A robot's long welding torch reaches into girder bays. Its neck carries current, gas and wire from the torch body to the tip. Datum: the neck's rear end, along its straight axis, in mm.

- Torch body: a collet grips a 14 diameter from 14 to 28; an O-ring seals on the same diameter at 12. A key 5 wide reaches 7 in from the end, on the side toward which the tip points.
- Tip holder: a shoulder 688.5 forward and 47 aside, facing 50° off the axis; its stem is M12 × 1, 10 long.
- Inside: a 4 mm wire liner, with gas flowing round it.
- An insulating sleeve, from 29 to the front end, and over it a straight jacket, up to 622, slide on from outside.
- 350 A. Hot at the tip.
- 200 a year.

The neck has to be conductor, gas pipe and wire guide at once, and a copper tube is all three. The collet sets 14 mm outside. A 1.5 mm wall gives 59 mm² of copper, so 350 A is 6 A/mm² and heats the whole neck by about 26 W. The 11 mm bore leaves a wide ring for gas round the liner.

That bore is also the core diameter of an M12 × 1 thread, so the tip holder screws straight into the tube, with 1 mm of wall left outside the thread.

The tube runs straight for 624 mm, bends once by 50° on a 54 mm radius, and ends in 36 mm of straight for the thread. The radius is nearly four diameters, easy for a copper tube of this wall and for the liner inside.

A slot 5 mm wide and 10 mm long at the rear, milled in the plane of the bend, takes the key and fixes where the tip points.

The rear end and the slot have to pass the body's O-ring, which stands 0.35 mm inside the 14 mm diameter. Square edges would cut it, and gas would leak. So the end has an outside chamfer 0.5 mm deep and 1.5 mm long, which starts 0.15 mm inside the ring. The slot's outer edges have a smooth 0.5 mm radius, which ends 10.5 mm from the rear, short of the ring's place at 12. The two short corners where slot and chamfer meet are polished round by hand.

The part in build123d (millimetres):

```python
"""Torch neck. Its rear end lies at x = 396, with the straight axis along X, and the tip points toward +Z."""

import math
from collections import namedtuple
from build123d import *

PX = (1, 0, 0)
PY = (0, 1, 0)
PZ = (0, 0, 1)
LEAD = 0.5  # lead-in chamfer
EDGE_BREAK, BREAK_TIP = 0.5, 1  # chamfer on cut edges that a hand meets, and how far beside the edge the mill's point runs
PITCH = {3: 0.5, 4: 0.7, 5: 0.8, 6: 1, 8: 1.25, 10: 1.5, 12: 1.75, 14: 2, 16: 2}
Ream = namedtuple("Ream", "points up d depth")
Tap = namedtuple("Tap", "points up d depth through pitch", defaults=(False, None))
Spot = namedtuple("Spot", "points up d rise")  # spot face or counterbore
Sink = namedtuple("Sink", "points up d depth")  # blind, ending in the drill's point
Countersink = namedtuple("Countersink", "points up d")  # breaks a hole's edge
Pocket = namedtuple("Pocket", "points up length width r rise")
Round = namedtuple("Round", "points up d rise cored", defaults=(0,))  # round face or relief; cored: the opening before it is cut
Seat = namedtuple("Seat", "points up d rise cored", defaults=(0,))  # bored H7, with a lead-in; over 100 across it is finish-milled
Track = namedtuple("Track", "points up d bore r rise")  # a flat ring, milled with corners of radius r
Slit = namedtuple("Slit", "points up width length reach turn", defaults=(0,))  # sawn from the side, to its points
Groove = namedtuple("Groove", "points up d width")  # turned in a bore
Rim = namedtuple("Rim", "points up arcs")  # a face's broken edge: arcs (x, y, radius, from, to) and the straights between them, with the metal on the right


def facing(point, up):
    """The plane at a point whose normal is up."""
    return Plane(point, x_dir=PY if abs(up[0]) == 1 else PX if up[0] == 0 else PZ, z_dir=up)


def polar(r, angle):
    return r * math.cos(math.radians(angle)), r * math.sin(math.radians(angle))


TUBE_D, TUBE_WALL, TUBE_X, TUBE_RUN, TUBE_R, TUBE_ANGLE, TUBE_END = 14, 1.5, 396, 624, 54, 50, 36
NECK_SLOT = Pocket([(TUBE_X + 2, 0, TUBE_D / 2 - 3)], PZ, 16, 5, 2.5, 3)
NECK_LEAD, NECK_LEAD_L, SLOT_EDGE = 0.5, 1.5, 0.5  # the rear end's chamfer, deep and long, and the radius of the slot's outer edges: both pass the body's O-ring
NECK_END = Pos(TUBE_X + TUBE_RUN, 0, TUBE_R) * Rot(0, -TUBE_ANGLE, 0) * facing((TUBE_END, 0, -TUBE_R), PX).location
STEM_M = 12
STEM_L = 10


def along_x(z=0):
    return facing((0, 0, z), PX)


def section(outside, bore=(), lead=0):
    """Half the section of a round piece as (radius, z), anticlockwise, with its square outer corners broken."""
    bore = bore or [(0, outside[0][1]), (0, outside[-1][1])]
    start = [(0, outside[0][1])] if bore[0][1] > outside[0][1] else []
    points = [Vector(d / 2, z) for d, z in [*start, *outside, *bore[::-1]]]
    broken = []
    for a, b, c in zip(points[-1:] + points, points, points[1:] + points[:1]):
        before, after = (b - a).normalized(), (c - b).normalized()
        size = min(lead, (b - a).length * 0.3, (c - b).length * 0.3)
        broken += [b - before * size, b + after * size] if lead and b.X and before.cross(after).Z > 0.99 else [b]
    return [(p.X, p.Y) for p in broken]


def turned(outside, bore=(), lead=0, plane=Plane.XY):
    """A solid of revolution from lists of (diameter, z)."""
    with BuildPart() as part:
        with BuildSketch(Plane.XZ):
            Polygon(*section(outside, bore, lead), align=None)
        revolve(axis=Axis.Z)
    return part.solid().moved(plane.location)


def rod(d, start, end, plane=Plane.XY):
    return Solid.make_cylinder(d / 2, end - start, plane.offset(start))


def pitch_of(tap):
    return tap.pitch or PITCH[tap.d]


def rim_edges(rim):
    """A rim's arcs and straights in order; one that turns all round is closed."""
    arcs = [Edge.make_three_point_arc(*[Vector(x, y) + Vector(polar(r, start + (end - start) * (half + k) / 4)) for k in range(3)])
            for x, y, r, start, end in rim.arcs for half in (0, 2)]
    closed = abs(round(sum(end - start for *_, start, end in rim.arcs))) == 360
    edges = []
    for arc, onward in zip(arcs, [arc @ 0 for arc in arcs[1:]] + [arcs[0] @ 0 if closed else arcs[-1] @ 1]):
        edges += [arc] if arc @ 1 == onward else [arc, Edge.make_line(arc @ 1, onward)]
    return edges


def cutter(cut):
    """The room that one machined feature leaves, with its mouth or floor at the origin."""
    if isinstance(cut, Rim):
        edges, depth = rim_edges(cut), BREAK_TIP + EDGE_BREAK
        with BuildPart() as room:
            with BuildSketch(Plane(edges[0] @ 0, x_dir=Vector(PZ).cross(edges[0] % 0), z_dir=edges[0] % 0)):
                Polygon((BREAK_TIP, -depth), (BREAK_TIP + depth + 0.5, 0.5), (BREAK_TIP - depth - 0.5, 0.5), align=None)
            sweep(path=Wire(edges))
        return room.solid()
    if isinstance(cut, Pocket):
        with BuildPart() as room:
            with BuildSketch():
                if 2 * cut.r < min(cut.length, cut.width):
                    RectangleRounded(cut.length, cut.width, cut.r)
                else:
                    SlotOverall(max(cut.length, cut.width), 2 * cut.r, rotation=90 * (cut.width > cut.length))
            extrude(amount=cut.rise + 0.5)
        return room.solid()
    if isinstance(cut, Track):
        with BuildPart() as room:
            add(rod(cut.d, 0, cut.rise + 0.5))
            Hole(cut.bore / 2)
            fillet(room.edges().group_by(Axis.Z)[0], cut.r)
        return room.solid()
    if isinstance(cut, Slit):
        return Solid.make_box(cut.length, cut.reach, cut.width, Plane((-cut.length / 2, -cut.reach, -cut.width / 2))).rotate(Axis.Z, cut.turn)
    if isinstance(cut, Groove):
        return rod(cut.d, 0, cut.width)
    if isinstance(cut, (Spot, Round)):
        return rod(cut.d, 0, cut.rise + 0.5)
    if isinstance(cut, Seat):
        return turned([(cut.d, 0), (cut.d, cut.rise - LEAD), (cut.d + 3 * LEAD, cut.rise + LEAD / 2)])
    if isinstance(cut, Sink):
        return turned([(cut.d / 4, -cut.depth - 0.225 * cut.d), (cut.d, -cut.depth), (cut.d, 0.5)])
    if isinstance(cut, Countersink):
        return turned([(cut.d / 2, -cut.d / 4), (cut.d + 1, 0.5)])
    if isinstance(cut, Tap) and not cut.through:
        core = cut.d - pitch_of(cut)
        return turned([(core, -cut.depth - 2 * pitch_of(cut)), (core, -cut.depth), (cut.d, -cut.depth), (cut.d, 0.5)])
    return rod(cut.d, -cut.depth - 0.5 * (not isinstance(cut, Ream)), 0.5)


def machine(*cuts):
    """Cuts faces, seats and holes into the piece that is being built."""
    for cut in cuts:
        tool = cutter(cut)
        add([tool.moved(facing(point, cut.up).location) for point in cut.points], mode=Mode.SUBTRACT)


def bent_tube(d, wall, start):
    with BuildPart() as tube:
        with BuildLine(Plane.XZ):
            run = Line((start, 0), (TUBE_X + TUBE_RUN, 0))
            JernArc(run @ 1, run % 1, TUBE_R, TUBE_ANGLE)
            PolarLine((TUBE_X + TUBE_RUN + polar(TUBE_R, TUBE_ANGLE)[1], TUBE_R - polar(TUBE_R, TUBE_ANGLE)[0]), TUBE_END, TUBE_ANGLE)
        with BuildSketch(along_x().offset(start)):
            Circle(d / 2)
            Circle(d / 2 - wall, mode=Mode.SUBTRACT)
        sweep()
    return tube.part


with BuildPart() as neck:
    add(bent_tube(TUBE_D, TUBE_WALL, TUBE_X))
    add(rod(STEM_M, -STEM_L - 2, 1, Plane(NECK_END)), mode=Mode.SUBTRACT)
    machine(NECK_SLOT)
    fillet(neck.edges().filter_by(lambda edge: edge.center().X < TUBE_X + 12 and edge.center().Z > TUBE_D / 2 - 1), SLOT_EDGE)
    # the chamfer; its corners with the slot are polished round by hand
    add(turned([(TUBE_D + 2, -NECK_LEAD_L), (TUBE_D + 2, 2 * NECK_LEAD_L)],
               [(TUBE_D - 4 * NECK_LEAD, -NECK_LEAD_L), (TUBE_D + 2 * NECK_LEAD, 2 * NECK_LEAD_L)], plane=along_x().offset(TUBE_X)), mode=Mode.SUBTRACT)

result = neck.part
```
